- Keeps the winding's head off the core and shaft of a 220 V motor armature. One sits at each end of the core.
- Datum: the core's end face, z = 0, on the axis, z outward.
- Core: 45 mm in diameter, with 12 slots. They run from radius 12 to 20.8 mm, widen from 3.4 to 8 mm, and open outward by 2 mm mouths. Wires must pass freely.
- Slot papers stand 2.5 mm out of the core.
- Shaft: 17 mm thick at the fan's end, 11 mm at the commutator's.
- Neighbours along the shaft: commutator at z = 16; at the other end, fan at z = 19.
- Winding head: up to 21 mm radius; at the fan's end it is 14.5 mm high.
- The safety standard asks 2 mm along surfaces from winding to bare steel.
- Up to 19,000 rpm, in the winding's heat.
- 6,000 a year, two per motor.

Two steel surfaces need covering, the core's face and the shaft, and one moulding covers both. PA6-GF30 V0 insulates, stays stiff in the heat and resists flame.

The star repeats the core's outline, so every slot stays open to the wires. It is 2.5 mm thick: level with the slot papers, and 0.5 mm more than the standard asks.

The tube is 16 mm long. At one end it fills the space up to the commutator; at the other it stops 3 mm before the fan. There it also passes the winding's head by 1.5 mm. With its wall of 1.5 mm, the path from wire to shaft is 3 mm.

Its bore is 17.1 mm at the outer end, to pass the thicker shaft. On the thinner one it simply stands clear, so a single mould serves both ends. The bore has 0.5° of draft and the outside 0.6° in the same sense, which keeps the wall even along the tube.

The model, in CadQuery:

```python
"""End insulator. Its star keeps a head of the winding off the core, and its tube off the shaft. Origin on the core's face, a tooth on +x"""

from math import radians, tan
import cadquery as cq

X_MOTOR = 402
MOULD_DRAFT = 0.5
ROOT_R = 0.6
ARMATURE_D = 45
CORE_L = 50
SLOTS = 12
X_CORE, X_COMMUTATOR = (X_MOTOR + x for x in (43, 109))
SHAFT_D = 17
SLOT_ROOT = 12
SLOT_TOP = 20.8
SLOT_MOUTH = 2
CREEPAGE, INSULATOR_BORE, INSULATOR_D, INSULATOR_L = 2.5, SHAFT_D + 0.1, 20.4, X_COMMUTATOR - X_CORE - CORE_L  # IEC 62841 asks 2 from a winding to steel

TO_TOOTH = 180 / SLOTS

# One pear-shaped slot of the armature
slot = (
    cq.Sketch()
    .polygon([(SLOT_ROOT, -1.7), (SLOT_TOP, -4), (SLOT_TOP, 4), (SLOT_ROOT, 1.7), (SLOT_ROOT, -1.7)])
    .vertices("<X")
    .fillet(1.2)
    .reset()
    .vertices(">X")
    .fillet(2)
    .reset()
)
slots = (
    cq.Workplane("XY")
    .polarArray(0, TO_TOOTH, 360, SLOTS)
    .placeSketch(slot)
    .extrude(INSULATOR_L, combine=False, taper=-MOULD_DRAFT)
)
mouths = (
    cq.Workplane("XY")
    .polarArray(ARMATURE_D / 2, TO_TOOTH, 360, SLOTS)
    .rect(6, SLOT_MOUTH)
    .extrude(INSULATOR_L, combine=False, taper=-MOULD_DRAFT)
)

tube, lean = INSULATOR_D / 2, INSULATOR_L * tan(radians(MOULD_DRAFT))
insulator = (
    cq.Workplane("XZ")
    .polyline([
        (INSULATOR_BORE / 2 + lean, 0),
        (ARMATURE_D / 2, 0),
        (ARMATURE_D / 2 - CREEPAGE * tan(radians(MOULD_DRAFT)), CREEPAGE),
        (tube, CREEPAGE),
        (tube - lean, INSULATOR_L),
        (INSULATOR_BORE / 2, INSULATOR_L),
    ])
    .close()
    .revolve(360, (0, 0, 0), (0, 1, 0))
    # the root of the tube
    .edges(cq.selectors.BoxSelector(
        (-tube - 1, -tube - 1, CREEPAGE - 1), (tube + 1, tube + 1, CREEPAGE + 1), boundingbox=True
    ))
    .fillet(ROOT_R)
    .cut(slots)
    .cut(mouths)
)

result = insulator
```
